The drives and rail devices of a machine's electrical cabinet are wired on this part at the bench, and it is then lifted in. 40 a year; dry, up to 45 °C. It carries about 20 kg and must earth the drives through their feet.

Datum: middle of the front face; x right, y up.

- Bulkhead behind: M8 at x = -262 and 310, y = -337, 14 and 385, with 16 mm spacers.
- Room: x = -345 to 322, y = -419 to 404.
- Inverter: M5 at (128 and 288, 67.2 and 382.8).
- Four drives, centred at x = 30, -50, -130, -210: M4 29 left of centre at y = 232 and 29 right at y = 388.
- Rails and ducts, M4: x = -253, -102, 50 at y = 185, 85, -15, -102, -205, -278, -370; x = 140, 275 at y = -60, -148, -235, -330; x = 95 at y = -230, -25, 180; x = -298 at y = -365, -145, 75, 295.

Earthing through the devices' feet needs bare metal that doesn't rust, so the plate is aluminium 5052 and stays uncoated. It also keeps the lift down: at 640 × 800 × 6.35 mm it weighs about 8.7 kg, where steel would weigh 25 kg.

The thickness lets every drive, rail and duct screw straight into the plate. An M5 thread gets 1.3 diameters and an M4 thread 1.6, so there are no nuts behind and each device can be changed from the front.

The outline leaves 2 mm at the right, 25 mm at the left and 4 mm at the top. Below, 19 mm stay open.

Six 9 mm holes take the M8 screws. The 48 tapped holes, four M5 and 44 M4, make laser cutting the natural process: it places them all in one set-up, and tapping follows. The corners are rounded to 6 mm for handling.

The part in FreeCAD (millimetres):

```python
"""Backplate."""

import math
import FreeCAD as App
import Part
from FreeCAD import Vector

BACKPLATE_W = 640
BACKPLATE_H = 800
BACKPLATE_T = 6.35
BACKPLATE_SCREWS = [(x, y) for x in (-262, 310) for y in (-337, 14, 385)]
INVERTER_AT, SERVO_DRIVES_AT = (208, 225), [(x, 310) for x in (30, -50, -130, -210)]
DUCT_W = 40
TRUNK_X, TRUNK_SPAN, FIELD_X, FIELD_SPAN = 95, (-255, 205), -298, (-390, 320)
LONG_SPAN, LONG_DUCT_Y, LONG_RAIL_Y = (FIELD_X + DUCT_W / 2, TRUNK_X - DUCT_W / 2), (185, -15, -205, -370), (85, -102, -278)
SHORT_SPAN, SHORT_DUCT_Y, SHORT_RAIL_Y = (TRUNK_X + DUCT_W / 2, 300), (-60, -235), (-148, -330)
CLEAR = {4: 4.5, 5: 5.5, 6: 6.6, 8: 9, 10: 11, 12: 13.5, 16: 17.5}
VFD_HX = 160  # holes apart across
VFD_HY = 315.6  # holes apart upright
AMP_HX = 58  # holes apart across
AMP_HY = 156.0  # holes apart upright


def shifted(points, by):
    return [(u + by[0], v + by[1]) for u, v in points]


def holes(places, diameter, start, end):
    return [Part.makeCylinder(diameter / 2, end - start + 2, Vector(x, y, start - 1)) for x, y in places]


def inverter_screws():
    return shifted([(x * VFD_HX / 2, y * VFD_HY / 2) for x in (-1, 1) for y in (-1, 1)], INVERTER_AT)


def servo_drive_screws():
    return [(x + side * AMP_HX / 2, y + side * AMP_HY / 2) for x, y in SERVO_DRIVES_AT for side in (-1, 1)]


def fixing_places(span):
    """Of a rail or duct: 25 from each end, and 250 apart at most."""
    first, last = span[0] + 25, span[1] - 25
    steps = math.ceil((last - first) / 250)
    return [round(first + (last - first) * k / steps) for k in range(steps + 1)]


def row_screws(long_rows, short_rows):
    return [(x, y) for span, rows in ((LONG_SPAN, long_rows), (SHORT_SPAN, short_rows)) for y in rows for x in fixing_places(span)]


def rail_screws():
    return row_screws(LONG_RAIL_Y, SHORT_RAIL_Y)


def duct_screws():
    return row_screws(LONG_DUCT_Y, SHORT_DUCT_Y) + [(x, y) for x, span in ((TRUNK_X, TRUNK_SPAN), (FIELD_X, FIELD_SPAN)) for y in fixing_places(span)]


plate = Part.makeBox(BACKPLATE_W, BACKPLATE_H, BACKPLATE_T, Vector(-BACKPLATE_W / 2, -BACKPLATE_H / 2, -BACKPLATE_T))
plate = plate.makeFillet(6, [e for e in plate.Edges if abs(e.Length - BACKPLATE_T) < 1e-6])
plate = plate.cut(
    holes(BACKPLATE_SCREWS, CLEAR[8], -BACKPLATE_T, 0)
    + holes(inverter_screws(), 5, -BACKPLATE_T, 0)
    + holes([*servo_drive_screws(), *rail_screws(), *duct_screws()], 4, -BACKPLATE_T, 0)
)

result = plate
Part.show(result)
```
